- Job: closes off one side of the open recess at the front of a milk-pack machine, where sealed packs drop. It keeps splashes and hands out of the side compartment.
- Datum: the cabinet's front face, and heights from the floor. The housing is screwed on there, so this part may touch that face but not be welded to it.
- The housing's front plate has its back face 225 mm ahead of the cabinet.
- The side compartment's floor plate meets the wall from 590 to 595 mm up. Nothing may hang below 590 mm.
- Jaw carriers pass over the wall into the recess. Their undersides come down to 800 mm, and at least 25 mm must stay free so that no finger is pinched.
- Load: a hand leaning on the top edge, 200 N.
- Milk splashes, rinsed by hand. The housing around it is welded and painted.
- 24 a year.

The top edge is the only one that the neighbours leave open. I set it at 765 mm, which leaves 35 mm under the lowest jaw carrier. From 590 mm up, that makes a plain rectangle of 225 by 175 mm.

Thickness follows from the leaning hand. The worst place is the top corner at the cabinet, where nothing holds the edge: 200 × 170 = 34,000 N mm at the floor weld. Spread over 170 mm of 5 mm plate, that gives 48 N/mm². In 2 mm sheet it would be 300 N/mm², more than S235's yield.

So it is laser-cut from 5 mm S235, welded into the housing and painted with it. It has no holes or folds, so there is no ledge for milk to stand on, and the same blank serves both sides.

The model, in CadQuery:

```python
"""Lower recess wall.

x runs forward, with the cabinet's front face at x = 25; y = 0 is the middle of the plate's thickness; z is the height from the floor."""

import cadquery as cq

FRONT = 25
WALL = 5
NOSE = 255
NOSE_LOW = 590
RECESS_GAP = (765, 925)  # in the recess walls: the jaw carriers stay a finger's width from its edges

result = (
    cq.Workplane("XY", origin=(FRONT, 0, NOSE_LOW))
    .box(NOSE - WALL - FRONT, WALL, RECESS_GAP[0] - NOSE_LOW, centered=(False, True, False))
)
```
